Four 1.2 mm motor and lamp leads run along a toy arm's forearm and must be kept against the side of a gearbox, by something a child can fit without tools. It can hold on to a rib at the edge of the strip beneath: measured from the rib's lower outer corner, the rib is 1.7 mm wide and 2.95 mm high with ledges above it, over a length of 6.4 mm, with a 2.1 mm wide gap behind it. The gearbox's underside is 4.2 mm up and its side face 5.5 mm out; on that face a 6 mm boss, 25.2 mm up, must stay clear. The leads only tug lightly as the joints move, indoors, and 50,000 holders are needed a year.

Two barbed legs snap over the rib, so no screw is needed. The jaw is 1.85 mm wide for the 1.7 mm rib, and the barbs catch about 0.4 mm on each ledge with 0.15 mm of play in height.

From the jaw an arm 1.2 mm thick goes round the gearbox's lower edge and up its side. It leaves a channel 3.4 mm wide, enough for two leads side by side, and the four lie in two layers. A lip at the top comes within 0.3 mm of the gearbox while the holder stands upright. It ends 19.2 mm up, 3 mm below the boss. But the jaw's 0.15 mm of play over the rib's 2.95 mm height lets the holder lean out, by 0.15 / 2.95 x 18 = 0.9 mm at the lip. The gap is then 1.2 mm, and a lead can slip out. Before the mould is made, the lip must be drawn 0.8 mm longer: it then rests on the gearbox, and the gap stays within about 0.4 mm.

The whole part is one profile, 6 mm long. An ABS mould parted in the middle of that length forms the barbs and the hook without slides, with a slight draft to each side.

CAD program (FreeCAD, mm):

```python
"""Wire holder."""

import math

import FreeCAD as App
import Part
from FreeCAD import Vector

RIB_DRAFT = 0.6
BOX_FLAT = 21
BOX_T = 28
STRIP_W = 17
STRIP_H = 4.2
HOLDER_L = 6
CLIP_WALL = 1.2
CLIP_JAW, CLIP_LEG, BARB, BARB_PLAY = 1.85, 1.1, 0.5, 0.15
HOLDER_SEAT = 1.25


def outline(corners, z=0, inset=0):
    """A clockwise polygon at height z, drawn in by the inset; a corner (x, y, r) is rounded."""
    points = [Vector(c[0], c[1], z) for c in corners]
    sides = [(q - p).normalize() for p, q in zip(points, points[1:] + points[:1])]
    bends = []
    for i, corner in enumerate(corners):
        a, b = sides[i - 1], sides[i]
        na, nb = Vector(a.y, -a.x, 0), Vector(b.y, -b.x, 0)
        p = points[i] + (na + nb) * (inset / (1 + na.dot(nb)))
        if len(corner) > 2:
            # the radius shrinks at an outer corner and grows at an inner one
            r = corner[2] + (inset if a.cross(b).z > 0 else -inset)
            half = a.getAngle(b) / 2
            reach = r * math.tan(half)
            middle = p + (b - a).normalize() * (r / math.cos(half) - r)
            bends.append((p - a * reach, middle, p + b * reach))
        else:
            bends.append((p,))
    edges = []
    for bend, following in zip(bends, bends[1:] + bends[:1]):
        if len(bend) == 3:
            edges.append(Part.Arc(*bend).toShape())
        edges.append(Part.LineSegment(bend[-1], following[0]).toShape())
    return Part.Wire(edges)


def clip_jaw(catch):
    """Seen along a rib whose lower edge lies at y = 0 and whose outer face lies at x = 0, with y pointing down: the corners of the two barbed legs that snap over it."""
    back, end = -CLIP_JAW - CLIP_LEG, -catch - 1
    outer = [(0, end), (-BARB, -catch - 0.1), (-BARB, -catch), (0, -catch), (0, 0)]
    inner = [(-CLIP_JAW - x, y) for x, y in reversed(outer)]
    return [*outer, *inner, (back, end), (back, CLIP_WALL, 1)]


def clip_body(corners, length):
    """The section drawn out both ways from z = 0; it narrows on the way by the draft angle."""
    inset = length / 2 * math.tan(math.radians(RIB_DRAFT))
    half = Part.makeLoft([outline(corners), outline(corners, length / 2, inset)], True, True)
    return half.fuse(half.mirror(Vector(0, 0, 0), Vector(0, 0, 1))).removeSplitter()


def make_wire_holder():
    """Grips the strip's rib, and reaches round the gearbox to hold the leads against its side.

    The origin is the rib's lower outer corner, in the middle of the holder's length; x points out and y points down.
    """
    t, lid, top = CLIP_WALL, (BOX_T - STRIP_W) / 2, -STRIP_H - BOX_FLAT + 6
    gap, catch = lid + 3.4, STRIP_H - HOLDER_SEAT + BARB_PLAY
    outer = [(gap - 4.4, t, 1), (gap + t, t - STRIP_H, 2), (gap + t, top, 1.6), (lid + 0.3, top)]
    inner = [(lid + 0.3, top + t), (gap, top + t, 0.5), (gap, -STRIP_H + 0.5, 1), (gap - 4.9, 0), (t, 0), (t, -catch - 1)]
    return clip_body([*clip_jaw(catch), *outer, *inner], HOLDER_L)


result = make_wire_holder()
Part.show(result)
```
